A robot's floor track is welded in two halves, which are lined up on site and then joined so that they can be parted again. This plate closes the end of a hollow beam 100 mm wide and 180 mm high, and faces its twin across a gap of about 1.5 mm that a shim fills. Heights count from the beam's middle. A guide seat lies on the beam at +90 mm and runs on over the plate. A carriage apron passes at +38 mm, over everything further than 60 mm inboard of the middle. The joint carries a bending moment of 3.5 kN·m that pulls its lower edge apart, and the halves may need to shift by 1 mm against each other. The track stands in coolant mist, and 160 of these are made a year.

The moment opens the joint at the bottom, so the bolts belong low and beside the beam, where a wrench reaches them. Four 17.5 mm holes for M16 lie 76 mm either side of the middle, at −70 and +5 mm. The lower pair works on a lever of 160 mm to the top edge: 3.5 / 0.16 = 22 kN, or 11 kN a bolt.

Each bolt stands 26 mm from the beam's side. Over a strip 70 mm wide, 19 mm plate then bends at about 70 MPa, which S355 bears easily. The holes' 1.5 mm of play lets the halves be lined up.

The ears are 200 mm across and stop at +30 mm, under the apron. Above them the plate narrows to 110 mm, which leaves 5 mm each side of the beam for the weld, and it ends flush at +90 mm under the seat. The outline is symmetrical, so one plasma-cut shape serves all four places.

CAD program (CadQuery, mm):

```python
"""Joint flange, drawn lying flat: x runs across the beam and y up its height, both from the beam's middle; z runs along the beam."""

import cadquery as cq

SIDES = (-1, 1)
CLEAR = {3: 3.4, 4: 4.5, 5: 5.5, 6: 6.6, 8: 9, 10: 11, 12: 13.5, 14: 15.5, 16: 17.5, 24: 26}  # ISO 273 medium

beam_w = 100
beam_h = 180
joint_t = 19.05
joint_rim, joint_ears, joint_bolts = 5, (100, -100, 30), (76, (-70, 5))  # from the beam's middle: the ears' x, bottom and top, which the aprons pass over; the bolts' x and heights
joint_holes = [(s * joint_bolts[0], y) for s in SIDES for y in joint_bolts[1]]

x, bottom, top = joint_ears
half = [(x, bottom), (x, top), (beam_w / 2 + joint_rim, top), (beam_w / 2 + joint_rim, beam_h / 2)]

result = (
    cq.Workplane("XY")
    .polyline([*half, *((-a, b) for a, b in half[::-1])])
    .close()
    .extrude(joint_t)
    .edges("|Z")
    .fillet(8)
    .faces(">Z")
    .workplane(origin=(0, 0, joint_t))
    .pushPoints(joint_holes)
    .hole(CLEAR[16])
)
```
